- Fixed axle for the track sprocket of a small robot; the sprocket turns on it at 260 rpm.
- Datum: the outer face of a 3 mm aluminium side plate, with a 12 mm bore on the axis.
- Two ball bearings 10 x 19 x 5, inner rings 12.9 mm across, sit at 10 to 15 and 59 to 64 mm from the plate.
- A pulley with a 25 mm bore turns round the axle from 1.5 to 11.9 mm.
- At 68 mm an outer plate is fixed to the axle's end and steadies it.
- Peak loads: 172 N from the track at 37 mm, and 250 N from the belt at 6.8 mm.
- Water and mud; bearings are changed in the field.
- 200 a year.

Apart from the foot's screw holes, all faces are round about one axis, so the axle is turned in one piece. Stainless 303 cuts freely and doesn't rust under the bearings.

The bearings' seat is 10 mm. Ignoring the outer plate's help, the track bends its root with 172 × 27 = 4,640 N mm, which makes 47 N/mm². The steel yields at about 240.

A 12 mm shoulder ends 10 mm from the plate and places the inner bearing. It is smaller than the inner ring, so it can't rub on the seal.

The foot must fit inside the pulley's 25 mm bore, so it is 24 mm across and 3 mm thick. Six M3 screws on an 18 mm circle just find room for their 5.5 mm heads between shank and rim. A short 12 mm pilot centres the axle in the plate, so the screws only clamp.

The outer end has an M3 thread for the outer plate. Once that plate is off, the bearings slide off outward.

The part in CadQuery (millimetres):

```python
"""Sprocket axle."""

import cadquery as cq

PLATE = 3.04
M3_CLEAR = 3.4
EDGE = 0.3  # lead-in on turned pieces
TRACK_X = 177
HULL_X = 137  # inner face of a side plate
SIDE_X = HULL_X + PLATE
HUB_W = 27
AXLE_PILOT, AXLE_BOLTS = 12, 18
OUTER_X = 208
FOOT_T = 3
SEAT_IN, SEAT_OUT = TRACK_X - HUB_W - SIDE_X, OUTER_X - SIDE_X
END_TAP, END_DRILL = 9, 11  # depths of an M3 hole in a shaft's end


def turned(d, start, end, leads):
    """One turned step, with a lead-in on the end faces that leads selects."""
    step = cq.Workplane("XY", origin=(0, 0, start)).circle(d / 2).extrude(end - start)
    return step.faces(leads).edges().chamfer(EDGE)


axle = (
    turned(AXLE_PILOT - 0.03, -3, 0, "<Z")
    .union(turned(24, 0, FOOT_T, "<Z or >Z"))
    .union(turned(12, FOOT_T, SEAT_IN, ">Z"))
    .union(turned(10, SEAT_IN, SEAT_OUT, ">Z"))
)

# blind M3 hole in the shaft's end
end_hole = (
    cq.Workplane("XZ", origin=(0, 0, SEAT_OUT))
    .polyline([(0, 0), (1.5, 0), (1.5, -END_TAP), (1.25, -END_TAP), (1.25, -END_DRILL), (0, -END_DRILL - 0.75)])
    .close()
    .revolve(360, (0, 0, 0), (0, 1, 0))
)

bolt_holes = (
    cq.Workplane("XY")
    .polarArray(AXLE_BOLTS / 2, 90, 360, 6)
    .circle(M3_CLEAR / 2)
    .extrude(FOOT_T)
)

result = axle.cut(end_hole).cut(bolt_holes)
```
